Design the shaft that drives an overhung tape feed roller from a belt pulley inside a cabinet. All positions are along the axis, forward from the cabinet's front face.

- Two 6901 bearings, bore 12 mm, inner ring 15.8 mm across, lie at -3 to 3 and 36 to 42. Their outer rings stand against shoulders in the housing, at 3 and 36.
- The pulley, bore 10 mm, lies at -31.9 to -11.6; its M5 set screw is at -15.4.
- The roller's 12 mm bore runs from 44 to 164. An M4 set screw meets the shaft at 48.5, and an 18 mm washer under an M6 screw closes the front end.
- A motor plate stands at -40, close to the axis.
- The roller is 60 mm across. The drive is rated at 1.3 N m, at which the tape pulls with 43 N at 129. Nip wheels push up with 20 N each at 94 and 164.
- The roller and both bearings must not shift along the shaft.
- 150 shafts a year, running at up to 48 rpm.

Bending is greatest at the front bearing. The nip wheels give 3.6 N m there and the tape 3.9 N m at right angles, together 5.3 N m. On a 12 mm shaft that is 5,300 / 170 = 31 MPa, so the bearing's own bore is thick enough.

A 15.5 mm collar between front bearing and roller locates both. It is smaller than the inner ring, so it can't rub on the outer one. A circlip groove behind the rear bearing holds the other end. The housing's shoulders keep the bearings from sliding toward each other.

The bearing seats are 12.005 mm for a light press, and the shaft is relieved to 11.8 mm between them. The pulley's end steps down to 9.98 mm, so the rear bearing passes over it.

Each set screw lands on a flat about 0.5 mm deep, where its burr can't jam the hub. The front end stops at 163.5, 0.5 mm inside the roller's bore, so the washer clamps the roller and not the shaft.

303 is turned from 16 mm bar and needs no plating on its fits.

CAD program (CadQuery, mm):

```python
"""Feed shaft."""

import cadquery as cq

PITCH, TAP_DRILL = 1, 5  # M6
BEARING_6901 = (12, 24, 6, 15.8)
SEAT_GRIP = 0.005
SEAT_RELIEF, SEAT_SPARE = 0.2, 0.5  # a shaft is thinner between its two seats, which are longer than the rings
CIRCLIP_GROOVE_W = 1.1  # DIN 471
CORE_L = 126
CORE_BORE = 12
CORE_RECESS = 6
BOSS_L = 42
COLLAR_T = 2
BOSS_SPIGOT_L = 3
PULLEY_FLAT, ROLLER_FLAT = (4.5, (-20, -11)), (5.5, (45, 52))  # for the set screws: height over the axis, and ends
EXTERNAL_CIRCLIP_GROOVE = 11.5  # groove diameter


def tap(body, z, m, depth):
    """Blind thread down from z; the core hole runs on 2.5 pitches and ends in the drill's point."""
    core, deep = TAP_DRILL, depth + 2.5 * PITCH
    hole = (
        cq.Workplane("XZ")
        .polyline([
            (0, z), (m / 2, z), (m / 2, z - depth), (core / 2, z - depth),
            (core / 2, z - deep), (0, z - deep - 0.3 * core),
        ])
        .close()
        .revolve(360, (0, 0), (0, 1))
    )
    return body.cut(hole)


def journal(bearing, start, end):
    """A shaft's steps under a pair of bearings."""
    seat, length = bearing[0] + SEAT_GRIP, bearing[2] + SEAT_SPARE
    return [
        (seat, start, start + length),
        (bearing[0] - SEAT_RELIEF, start + length + SEAT_SPARE, end - length - SEAT_SPARE),
        (seat, end - length, end),
    ]


def turn(steps, edge=0.4):
    """A turned body about z from (diameter, from, to) steps; its two ends are chamfered by edge."""
    rim = [(d / 2, z) for d, a, b in steps for z in (a, b)]
    (r0, z0), (r1, z1) = rim[0], rim[-1]
    rim = [(r0 - edge, z0), (r0, z0 + edge), *rim[1:-1], (r1, z1 - edge), (r1 - edge, z1)]
    return (
        cq.Workplane("XZ")
        .polyline([(0, z0), *rim, (0, z1)])
        .close()
        .revolve(360, (0, 0), (0, 1))
    )


seat, clip = BOSS_L + COLLAR_T, -BOSS_SPIGOT_L
end = seat + CORE_L - CORE_RECESS - 0.5
shaft = turn([
    (9.98, -33, -8),
    (BEARING_6901[0] + SEAT_GRIP, -8, clip - CIRCLIP_GROOVE_W),
    (EXTERNAL_CIRCLIP_GROOVE, clip - CIRCLIP_GROOVE_W, clip),
    *journal(BEARING_6901, clip, BOSS_L),
    (15.5, BOSS_L, seat),
    (CORE_BORE - 0.03, seat, end),
])
for height, (low, high) in (PULLEY_FLAT, ROLLER_FLAT):
    shaft = shaft.cut(
        cq.Workplane("XY", origin=(height, 0, low))
        .box(CORE_BORE - height, CORE_BORE, high - low, centered=(False, True, False))
    )
shaft = tap(shaft, end, 6, 12)

result = shaft
```
